Each of a dispenser's four glue barrels needs an outlet that takes a Luer lock needle. At 200 machines that is 800 a year.

Count heights from the outlet's lower tip. The barrel's outlet face is at 27 mm, with an M6 thread 10 mm deep and a flat seal, 5 x 8 x 1 mm, to be squeezed by a fifth. A support with a 10.02 mm bore lies between 14 and 22 mm. Outlet and needle drop through it from above until something rests on its top, and an M4 screw then clamps the outlet from the side.

The cone must follow ISO 80369-7: 6% taper, 4 mm across at 0.75 mm from the tip. A separate threaded collar with an 8.2 mm bore is pressed on from below, between 8 and 13 mm. The glue is silicone at 7 bar, and people clean the outlet with solvent and picks.

Everything here is round except what the spanner holds, so I turn it from 10 mm hexagon bar. Brass C360 cuts cleanly and, nickelled, stands solvent and picks.

From the tip up come the Luer cone, 8 mm long; a seat of 8.22 mm, which gives the collar 0.02 mm of press; and a 9.96 mm shank that slides in the 10.02 mm bore and takes the clamp screw.

The hexagon starts at 22 mm, so its corners rest on the support. It ends at 26.2 mm, which leaves 0.8 mm for the 1 mm seal: squeezed by a fifth when the barrel's face is at 27 mm.

The M6 thread ends at 37 mm, with a 4.6 mm relief below it. The bore is 3 mm from the top, to ease the flow, and narrows to 2 mm at the top of the collar's seat. At the relief 0.8 mm of wall remains.

The part in build123d (millimetres):

```python
"""Outlet adapter."""

import math
from build123d import *

UP = (0, 0, 1)
CUT = Mode.SUBTRACT
DRILL_POINT = 118
HEAD_T = 8
NOSE_Z = 18
NECK_Z = 27
BARREL_FLOOR = 37
SHANK_Z = NECK_Z - 0.8  # the outlet's 1 mm seal is squeezed by a fifth
OUTLET_AF, OUTLET_D, OUTLET_HEX, OUTLET_TOP, OUTLET_BORE = 10, 10, NOSE_Z + HEAD_T / 2, BARREL_FLOOR, 3
LUER_D = 4
LUER_GAUGE = 0.75
LUER_TAPER = 0.06
LUER_L = 8
LUER_BORE = 2
LOCK_TOP = 13
LOCK_SEAT = 8.2
LOCK_PRESS = 0.02


def facing(point, way):
    return Location(Plane(point, z_dir=way))


def outline(points, radius=0):
    """A face through the corners; a third number is that corner's own radius."""
    if sum(p[0] * q[1] - q[0] * p[1] for p, q in zip(points, points[1:] + points[:1])) < 0:
        points = points[::-1]
    face = Face(Wire.make_polygon([p[:2] for p in points]))
    for p in points:
        if r := p[2] if len(p) > 2 else radius:
            face = face.fillet_2d(r, [min(face.vertices(), key=lambda v: math.dist((v.X, v.Y), p[:2]))])
    return face


def pad(along, sketch, span, mode=Mode.ADD):
    """Extrudes a sketch, drawn on the other two axes in their order, over a span."""
    plane = {"x": Plane.YZ.offset(min(span)), "y": Plane.XZ.offset(-max(span)), "z": Plane.XY.offset(min(span))}[along]
    extrude(plane * sketch, abs(span[1] - span[0]), dir=plane.z_dir, mode=mode)


def hexagon(flats):
    return outline([(flats / math.sqrt(3) * math.cos(k * math.pi / 3), flats / math.sqrt(3) * math.sin(k * math.pi / 3)) for k in range(6)])


def turned(profile, points=((0, 0, 0),), way=UP, mode=Mode.ADD):
    """Revolves a (radius, height) profile about way, at each point."""
    solid = Solid.revolve(Plane.XZ * outline(profile), 360, Axis.Z)
    with Locations(*[facing(p, way) for p in points]):
        add(solid, mode=mode)


def drill_tip(d, depth):
    return [(d / 2, -depth), (0, -depth - d / 2 / math.tan(math.radians(DRILL_POINT / 2)))]


def outlet_profile():
    """The Luer cone, the seat of its collar, the shank that is clamped, a hexagon, and M6 into the barrel."""
    shank, collar, seat = OUTLET_D / 2 - 0.02, OUTLET_AF / 2 + 0.6, (LOCK_SEAT + LOCK_PRESS) / 2
    cone = [((LUER_D + LUER_TAPER * (z - LUER_GAUGE)) / 2, z) for z in (0.3, LUER_L)]
    return [(cone[0][0] - 0.3, 0), *cone, (seat - 0.3, LUER_L), (seat, LUER_L + 0.5), (seat, LOCK_TOP), (shank - 0.2, LOCK_TOP), (shank, LOCK_TOP + 0.3), (shank, OUTLET_HEX), (collar, OUTLET_HEX),
            (collar, SHANK_Z - 0.5), (collar - 0.8, SHANK_Z), (2.3, SHANK_Z), (2.3, SHANK_Z + 2), (3, SHANK_Z + 2), (3, OUTLET_TOP - 0.7), (2.3, OUTLET_TOP)]


with BuildPart() as outlet:
    turned([(LUER_BORE / 2, 0), *outlet_profile(), (LUER_BORE / 2, OUTLET_TOP)])
    turned([(0, 0), (OUTLET_BORE / 2, 0), *drill_tip(OUTLET_BORE, OUTLET_TOP - LOCK_TOP)], [(0, 0, OUTLET_TOP)], mode=CUT)
    pad("z", hexagon(OUTLET_AF), (0, OUTLET_TOP), Mode.INTERSECT)

result = outlet.part
```
